We need something along the top of each side wall for the lid's screws to bite into. The lid is thin sheet and comes off for service.

Take the wall's inner face, the lid's underside and mid-length as zero. Two M4 lid screws come down at ±62 mm along, 5 mm from the wall, and reach 6 mm below the lid. They must not let water in. The wall offers three M3 screws at 0 and ±93, 6 mm below the lid, which reach 5 mm past its face, each through an O-ring sunk in that face, and holes for 3 mm dowels at ±31 on the same line, taking 2.5 mm of each.

Two motors lie below. Their cans are 28 mm in diameter, with axes 18 mm from the wall and 20 mm below the lid, between 40 and 100 mm either side of the middle. Gearboxes fill the space beyond 100 mm.

The lid's gasket lifts with about 25 N on each rail. Quantity: 80 a year.

Load is slight; threads and the motors decide the shape. A length of 6061-T6 flat bar, 10 × 12 mm, is sawn to 198 mm, which leaves 1 mm to each gearbox.

A square lower corner would lie 11.3 mm from the motor's axis, inside its 14 mm radius. A 4.5 mm bevel there gives 0.5 mm of clearance and leaves the bar full where the threads are.

All the holes are blind, and an O-ring seals each screw where it enters the rail, so no screw opens a path into the box. The M4 holes have full thread down to 6.5 mm and end 2.3 mm above the underside. An O-ring seat 0.8 mm deep at the top leaves 5.7 mm of that thread, and the screw engages 5.2 mm. The three M3 holes have 5.5 mm of full thread. Two dowels, pressed 5.5 mm deep, set the rail's height and its place along the wall, so the lid's holes meet their threads whatever play the wall's screws have.

CAD program (build123d, mm):

```python
"""Lid rail. Dowelled to a side wall, at +z, and bevelled to clear the motors. The wall's screws and the lid's end blind in it.
The origin is the bar's centre, 5 mm from the wall and 6 mm below the lid; y points up."""

from build123d import *

PITCH = {3: 0.5, 4: 0.7, 6: 1.0, 12: 1.0, 16: 1.5}
TAP_LEAD, RUN_OUT = 2.5, 2  # pitches: the tap's lead beyond the full thread, and the drilled hole beyond that
DOWEL_L = 8
DOWEL_DRILL = 2.8
DOWEL_TIGHT = 2.98
RING_SEAT = 0.8
RING_ROOM = 2.4
LID_RING = 6
RAIL_THREAD = 5.5
LID_THREAD = 6.5
DOWEL_PROUD = 2.5
DOWEL_SEAT = DOWEL_L - DOWEL_PROUD
RAIL_L, RAIL_W, RAIL_H, RAIL_BEVEL, RAIL_DOWELS_X = 198, 10, 12, 4.5, (-31, 31)
RAIL_SCREWS_X = (-93, 0, 93)
LID_SCREWS_X = (-62, 62)


def facing(point, way):
    """A place whose z axis points the given way, out of the face."""
    return Plane(origin=point, z_dir=way).location


def tapped(d, depth):
    """A blind hole with that depth of full thread, then the tap's lead and the drilled run-out."""
    Hole(d / 2, depth + TAP_LEAD * PITCH[d])
    Hole((d - PITCH[d]) / 2, depth + (TAP_LEAD + RUN_OUT) * PITCH[d])


def reamed(d, depth):
    """A blind hole for a dowel."""
    Hole(d / 2, depth)
    Hole(DOWEL_DRILL / 2, depth + 1)


def ring_seat(bore):
    """A flat seat for an O-ring round a screw."""
    Hole((bore + RING_ROOM) / 2, RING_SEAT)


with BuildPart() as rail:
    Box(RAIL_L, RAIL_H, RAIL_W)
    chamfer(rail.edges().filter_by(Axis.X).group_by(Axis.Z)[0].sort_by(Axis.Y)[0], RAIL_BEVEL)
    with Locations(*[(x, 0, RAIL_W / 2) for x in RAIL_SCREWS_X]):
        tapped(3, RAIL_THREAD)
    with Locations(*[(x, 0, RAIL_W / 2) for x in RAIL_DOWELS_X]):
        reamed(DOWEL_TIGHT, DOWEL_SEAT)
    with Locations(*[facing((x, RAIL_H / 2, 0), (0, 1, 0)) for x in LID_SCREWS_X]):
        tapped(4, LID_THREAD)
        ring_seat(LID_RING)

result = rail.part
```
